- Holds a bought emergency stop station on the side of a robot's cabinet.
- Station: a box 120 long, 90 high and 55 deep. Its back has two M4 threads, 8 deep, on the level centreline, 45 either side of the middle. They can be reached only from behind. Seen from the front, a cable gland stands 16 out of the box's right side, 5 below the centreline and 22 from the back. Its 5.6 mm cable runs on to the right, then turns up.
- Cabinet: a flat 2 mm panel with a slotted rail behind it. The rail takes M6 screws anywhere along one level line, through holes in the panel. The screws have 17 mm washers.
- The station must come off from outside, without opening the cabinet.
- Load: a hard slap on the button, 200 N, and knocks from the side.
- In plain view, and brushed by sleeves. 50 a year.

The box can be screwed only from behind, and the cabinet only from in front. So a plate goes between them: it is first screwed to the box, then to the rail by two ears that stand out beside the box.

It is laser-cut from 4 mm 6061. That thickness takes the M4 countersinks, 2.2 deep, on the back, so the plate lies flat on the panel and a slap on the button passes straight into it. M4 x 10 screws then reach 6 into the box's 8 mm threads.

The ears have 7 mm holes 95 from the middle. A 17 washer there ends 26 clear of the box, which leaves room for the key. On the right the gland takes 16 of that, and its cable, which passes in front of the screw, is bent aside while the key is in.

Behind the box the plate is 90 high, and it tapers to rounded ears of radius 14, about 219 over all. It is tumbled, since sleeves brush it, and anodised black.

The part in CadQuery (millimetres):

```python
"""Stop plate."""

import cadquery as cq

STOP_BOX = (120, 90, 55)
STOP_EAR = 95
STOP_PLATE_T = 4
STOP_HOLES = 45
CLEAR = {2.5: 2.9, 3: 3.4, 4: 4.5, 5: 5.5, 6: 6.6, 8: 9, 10: 11}


def countersunk(body, m):
    """For ISO 10642."""
    return body.cskHole(CLEAR[m], 2 * 1.12 * m, 90)


x, y = STOP_BOX[0] / 2 + 4, STOP_BOX[1] / 2
part = (
    cq.Workplane("XY")
    .polyline([(-STOP_EAR - 22, 0), (-x, -y), (x, -y), (STOP_EAR + 22, 0), (x, y), (-x, y)])
    .close()
    .extrude(STOP_PLATE_T)
    .edges("|Z and (<Y or >Y)")
    .fillet(8)
    .edges("|Z and (<X or >X)")
    .fillet(14)
)
part = part.faces(">Z").workplane().pushPoints([(-STOP_EAR, 0), (STOP_EAR, 0)]).hole(7)
part = countersunk(part.faces("<Z").workplane().pushPoints([(-STOP_HOLES, 0), (STOP_HOLES, 0)]), 4)

result = part
```
